In front of the trays of a serving robot stands a column full of uprights and cables, and this part closes it on the tray side, where dishes knock and drinks splash. From the floor midway between the drive wheels, in mm, the white column shell ends 222 ahead of the datum, 246 wide, and takes screws at seats 231 ahead, 106 to each side, at heights 372, 650 and 852. Three steel brackets with their faces 189 ahead offer M4 nuts 36 to each side at 492, 694 and 896; from each a tongue 144 wide and 3 thick, with other nuts 2 high on its underside, runs out toward the trays, its middle 20 below the M4 nuts, with a cable plug passing just under it. Shelf edges stand 182 ahead, the deck lies at 246 and the hood begins at 1,005. Below 336 a white deck surround takes over from the shell; its opening widens from 252 at 222 ahead to 379 at 183 ahead. The deck tray, which lifts out, also has its edge 182 ahead and rises to 294. The part to be made bears no shelf load. The plant needs 1,500 a year.

This is a cover with many exact openings, so I mould it in ABS, 2.5 mm thick, drawn toward the trays. The flat face lies 183 mm ahead of the datum, 1 mm clear of the shelves, and is 206 mm wide. Its sides spread to meet the shell, which gives them ample draft. At the foot it sweeps out to both sides on a radius of 114 mm into the deck, so there is no sharp corner to clean beside the column. The flat face itself runs straight down just ahead of the deck tray. The gap there, 1 to 2.5 mm wide, will catch crumbs and drink, and is cleaned with that tray lifted out.

All screws go in from the tray side. The six for the shell sit in wells some 45 mm deep that reach through to the shell's bosses. The six for the brackets need only shallow wells. Each well has a 9 mm bore for head and driver.

Each tongue gets a slot of 146 x 7 mm, high enough for the nuts on its underside to pass when the liner is fitted. A 14 x 10 mm hole for the plug opens into the slot's lower edge, just ahead of the shelf. Both ends of the liner lean slightly so that the mould releases them.

CAD program (build123d, mm):

```python
"""Column liner."""

import functools
import math
from build123d import *

THIN = 2.5
GAP = 0.4  # twice the seam between this liner and the white mouldings
DRAFT = 1
WELL_D, WELL_WALL, WELL_FLOOR = 9, 1.8, 2.5  # sunk screw seats
CLEAR = {2.9: 3.4, 3: 3.4, 3.5: 4.2, 4: 4.5, 5: 5.5, 6: 6.6, 8: 9}
WELL_CLEAR = {**CLEAR, 4: 5.2}  # large mouldings stray more
UPPER = (213.5, 253.5, 80.5, 2200, 1100, 104)  # the plan of deck surround, column and post
COLLAR_Z = 1005
SPLIT, POST_SPLIT = 31.5, 206  # where white meets black: behind the column's face; y on the post
COLUMN_BACK = -183
LINER_TEE = [(-223, 123, 94, 248), (-203, 120, 97, 247), (COLUMN_BACK, 103, 114, 246)]
LINER_FOOT = 240
DECK_LEVEL, TRAY_PITCH = 281, 202  # height of the lowest light bar
SHELVES = [DECK_LEVEL + k * TRAY_PITCH for k in (1, 2, 3)]
FRAME_Z = -7.5
FRAME_T = 2
LEAD_Z, LEAD_HOLE = -15.5, (14, 10, 4)  # where the light bars' lead enters a shelf, with its plug
SHELL_ROWS = (372, SHELVES[1] - 35, SHELVES[2] - 35)
FRONT_SCREWS = [(s * 106, -231, z) for z in SHELL_ROWS for s in (1, -1)]
SHEET = 3
FRAME_FRONT = COLUMN_BACK - 9
BRACKET_HALF = 72
BRACKET_ROW = 9
LINER_SCREW_X = 36


def sin(a):
    return math.sin(math.radians(a))


def tan(a):
    return math.tan(math.radians(a))


AFT = Vector(0, 1, 0)
COLUMN_SCREWS = [(s * LINER_SCREW_X, FRAME_FRONT + SHEET, z + BRACKET_ROW) for z in SHELVES for s in (1, -1)]


def path(points, plane=Plane.XY, close=True):
    """Lines through points (u, v); a third number rounds that corner."""
    corners, nodes, edges = [Vector(p[0], p[1]) for p in points], [], []
    for k, p in enumerate(corners):
        r = points[k][2] if len(points[k]) > 2 else 0
        if r:
            u, v = (corners[k - 1] - p).normalized(), (corners[(k + 1) % len(corners)] - p).normalized()
            half = u.get_angle(v) / 2
            nodes.append((p + u * (r / tan(half)), p + (u + v).normalized() * (r / sin(half) - r), p + v * (r / tan(half))))
        else:
            nodes.append((p,))
    for k, node in enumerate(nodes):
        if len(node) == 3:
            edges.append(Edge.make_three_point_arc(*map(plane.from_local_coords, node)))
        after = nodes[(k + 1) % len(nodes)][0]
        if (close or k < len(nodes) - 1) and (after - node[-1]).length > 1e-6:
            edges.append(Edge.make_line(plane.from_local_coords(node[-1]), plane.from_local_coords(after)))
    return Wire(edges)


def beside(points, by, close=True):
    """The same corners, moved square to the left of the line."""
    moved = []
    for k, p in enumerate(points):
        ways = [(Vector(*b[:2]) - Vector(*a[:2])).normalized() for a, b, there in ((points[k - 1], p, close or k), (p, points[(k + 1) % len(points)], close or k < len(points) - 1)) if there]
        a, b = (Vector(-w.Y, w.X) for w in (ways[0], ways[-1]))
        q = Vector(*p[:2]) + (a + b) * (by / (1 + a.dot(b)))
        moved.append((q.X, q.Y, p[2] - math.copysign(1, ways[0].cross(ways[-1]).Z) * by) if len(p) > 2 else (q.X, q.Y))
    return moved


def both(half):
    return half + [(-p[0], *p[1:]) for p in reversed(half)]


def oblong(width, height, radius, u=0.0, v=0.0):
    return [(u + s * width / 2, v + k * height / 2, radius) for s, k in ((1, -1), (1, 1), (-1, 1), (-1, -1))]


def at_y(y):
    return Plane.XZ.offset(-y)


def across(points, x0, x1):
    return Solid.extrude(Face(path(points, Plane.YZ.offset(x0))), (x1 - x0, 0, 0))


def drafted(points, plane, depth, angle=DRAFT):
    """A prism on an anticlockwise outline that narrows by the angle away from its plane."""
    return Solid.make_loft([path(points, plane), path(beside(points, abs(depth) * tan(angle)), plane.offset(depth))], ruled=True)


def block(x0, x1, y0, y1, z0, z1):
    return Solid.make_box(abs(x1 - x0), abs(y1 - y0), abs(z1 - z0), Plane((min(x0, x1), min(y0, y1), min(z0, z1))))


def peg(at, way, length, d, draft=0.0):
    """A round bar from a point; with draft it widens along the way."""
    plane = Plane(Vector(at), z_dir=way)
    return Solid.make_cone(d / 2, d / 2 + length * tan(draft), length, plane) if draft else Solid.make_cylinder(d / 2, length, plane)


def well(at, way, depth, wall=WELL_WALL):
    """The outside of a sunk screw seat, from the face that it stands on toward its mouth."""
    return peg(at, way, depth, WELL_D + 2 * wall, DRAFT)


def well_bore(at, way, depth, screw, floor=WELL_FLOOR):
    return peg(Vector(at) + way * floor, way, depth, WELL_D, DRAFT) + peg(Vector(at) - way, way, floor + 2, WELL_CLEAR[screw])


def tee(y, half, sweep, ledge, top, shoulder=0, inset=0.0):
    """Column or post seen from the front, sweeping out into the deck."""
    return path(both([(300, 180), (300, ledge - inset), (half - inset, ledge - inset, sweep + inset), (half - inset, top - inset, shoulder and shoulder - inset)]), at_y(y))


def opening_outline(inset=0.0):
    """The edge of the white deck surround, in plan."""
    y0, y1 = SPLIT - UPPER[1], POST_SPLIT
    return beside(both([(126, y0), (201, y0 + 13, 86), (208, 0, 2400), (201, y1, 92)]), inset)


def opening(inset=0.0, z0=150, z1=1300):
    return Solid.extrude(Face(path(opening_outline(inset), Plane.XY.offset(z0))), (0, 0, z1 - z0))


def tee_loft(rows, inset, top=()):
    """A liner's body; its last row is the face toward the trays."""
    way = math.copysign(1, rows[0][0] - rows[-1][0])
    ys = [rows[0][0], *(row[0] + way * inset * 0.4 for row in rows[1:-1]), rows[-1][0] + way * inset]
    insets = [inset] * (len(rows) - 1) + [inset * (0.45 if len(rows) > 2 else 0.8)]
    return Solid.make_loft([tee(y, row[1], row[2], row[3] - (inset - i), *(top or row[4:]), inset=i) for y, i, row in zip(ys, insets, rows)], ruled=True)


@functools.cache
def liner_body(inset=0.0):
    return tee_loft(LINER_TEE, inset, (COLLAR_Z + 40, 0))


def liner_ends(lift=0.0):
    """The height of the column liner; both of its ends have draft."""
    return across([(-260, LINER_FOOT - 1 + lift), (-140, LINER_FOOT + 1 + lift), (-140, COLLAR_Z - 1.2 - lift), (-260, COLLAR_Z + 0.2 - lift)], -310, 310)


def tongue_slots(y):
    """Where the tray brackets pass through a liner, with their clinch nuts."""
    return [drafted(oblong(2 * BRACKET_HALF + 2, SHEET + 4, 1, 0, z + FRAME_Z - FRAME_T - SHEET / 2 - 1), at_y(y + 4), 8, 0) for z in SHELVES]


def lead_holes(y):
    return [drafted(oblong(*LEAD_HOLE, 0, z + LEAD_Z), at_y(y + 4), 8, 0) for z in SHELVES]


ahead = block(-115, 115, -235, -215, 255, COLLAR_Z)  # where its screw seats reach into the shell
with BuildPart() as liner:
    add(liner_body())
    add(liner_body(THIN), mode=Mode.SUBTRACT)
    room = liner_body(THIN / 2) + ahead
    add([well(p, AFT, 52) & room for p in FRONT_SCREWS + COLUMN_SCREWS])
    add([well_bore(p, AFT, 52, 3.5) for p in FRONT_SCREWS] + [well_bore(p, AFT, 10, 4) for p in COLUMN_SCREWS], mode=Mode.SUBTRACT)
    add(tongue_slots(COLUMN_BACK) + lead_holes(COLUMN_BACK), mode=Mode.SUBTRACT)
    add(opening(GAP / 2) + ahead, mode=Mode.INTERSECT)
    add(liner_ends(), mode=Mode.INTERSECT)

result = liner.part
```
